Please design the hub shell for a three-speed bicycle rear wheel. Take all positions from the hub's middle, with the sprocket side positive.

It joins 28 spokes, 2 mm thick with 2.3 mm threads, on 67 mm hole circles. On the right, a steel bearing ring screws in with M54 x 1 over 11 mm. Its 58 mm rim seats at +21.4, and its 52.6 mm pilot reaches in to -1.6. Sprockets begin at +26.5. On the left, a steel cup, knurled to 48.08 mm, is pressed 9.5 mm deep, with its 52 mm rim seated at -38. A gear ring of 50.6 mm turns between them, from -27.9 to -9.9.

The wheel carries 900 N. Drive peaks at 133 Nm through the cup and 100 Nm through the ring. It lives in rain and road salt, and weight matters. We build 20,000 a year.

The steel inserts carry the ball tracks, so the shell can be light: 6061-T6, turned from thick-walled tube and anodised against salt. Working from both ends suits the two seats.

A 52.8 mm bore clears the gear ring by 1.1 mm all round and guides the bearing ring's pilot. The barrel wall is 2.4 mm at mid-length. The cup's seat is 48 mm across, 0.08 mm under the cup, with 4 mm of wall in the boss outside the flange. The cup's knurl bites into the seat and carries the 133 Nm, which a plain press fit here would not hold.

The right flange's outer face is flush with the bearing ring's seat at +21.4, as near the sprockets as that rim allows. The left one is at -35.2. Both are 3.4 mm thick and 75 mm across, which leaves 2.6 mm of metal outside each 2.8 mm spoke hole. Holes are countersunk on both faces, to ease the spoke's bend from either side, and staggered half a pitch between flanges. Fillets of 2 mm join flanges and barrel.

The model, in CadQuery:

```python
"""Shell."""

import cadquery as cq

FLANGE_R, FLANGE_T, RIGHT_FACE, OVER_FLANGES = 37.5, 3.4, 21.4, 56.6
LEFT_FACE = RIGHT_FACE - OVER_FLANGES
BARREL_R, BARREL_END_R, BAND_L, ROOT_FILLET, RIM_FILLET = 28.8, 29.2, 20, 2, 1
SPOKES, SPOKE_CIRCLE, SPOKE_HOLE, SPOKE_SINK = 14, 67, 2.8, 3.8
BOSS_X, BOSS_R, SEAT_R, SEAT_L, SHELL_BORE_R = -38, 28, 24, 9, 26.4
SHELL_THREAD = 54
SHELL_THREAD_L = 15

BARREL_MIDDLE = (LEFT_FACE + RIGHT_FACE) / 2
SHELL_OUTSIDE = [
    (FLANGE_R, RIGHT_FACE), (FLANGE_R, RIGHT_FACE - FLANGE_T),
    (BARREL_END_R, RIGHT_FACE - FLANGE_T), (BARREL_R, BARREL_MIDDLE + BAND_L / 2),
    (BARREL_R, BARREL_MIDDLE - BAND_L / 2), (BARREL_END_R, LEFT_FACE + FLANGE_T),
    (FLANGE_R, LEFT_FACE + FLANGE_T), (FLANGE_R, LEFT_FACE),
    (BARREL_END_R, LEFT_FACE), (BOSS_R, BOSS_X)]
SHELL_INSIDE = [
    (SEAT_R, BOSS_X), (SEAT_R, BOSS_X + SEAT_L), (SHELL_BORE_R, BOSS_X + SEAT_L + 0.3),
    (SHELL_BORE_R, RIGHT_FACE - SHELL_THREAD_L), (SHELL_THREAD / 2, RIGHT_FACE - SHELL_THREAD_L), (SHELL_THREAD / 2, RIGHT_FACE)]
SPOKE_FLANGES = [(RIGHT_FACE, 0), (LEFT_FACE + FLANGE_T, 180 / SPOKES)]


def is_root(edge):
    """The barrel's corners against the inner flange faces."""
    return abs(edge.radius() - BARREL_END_R) < 0.01 and edge.Center().z > LEFT_FACE + 1


def is_rim(edge):
    """The flange rims, and the outer corners of the boss."""
    on_boss = edge.Center().z < LEFT_FACE + 0.1 and edge.radius() > SEAT_R + 1
    return edge.radius() > FLANGE_R - 0.01 or on_boss


part = (
    cq.Workplane("XZ")
    .polyline(SHELL_OUTSIDE + SHELL_INSIDE)
    .close()
    .revolve(360, (0, 0, 0), (0, 1, 0))
)
part = part.edges("%CIRCLE").filter(is_root).fillet(ROOT_FILLET)
part = part.edges("%CIRCLE").filter(is_rim).fillet(RIM_FILLET)

for face, stagger in SPOKE_FLANGES:
    top = cq.Plane((0, 0, face), (1, 0, 0), (0, 0, 1))
    bottom = cq.Plane((0, 0, face - FLANGE_T), (1, 0, 0), (0, 0, -1))
    for plane, turn in ((top, stagger), (bottom, -stagger)):
        part = (
            part.copyWorkplane(cq.Workplane(plane))
            .polarArray(SPOKE_CIRCLE / 2, turn, 360, SPOKES)
            .cskHole(SPOKE_HOLE, SPOKE_SINK, 90, FLANGE_T)
        )

result = part
```
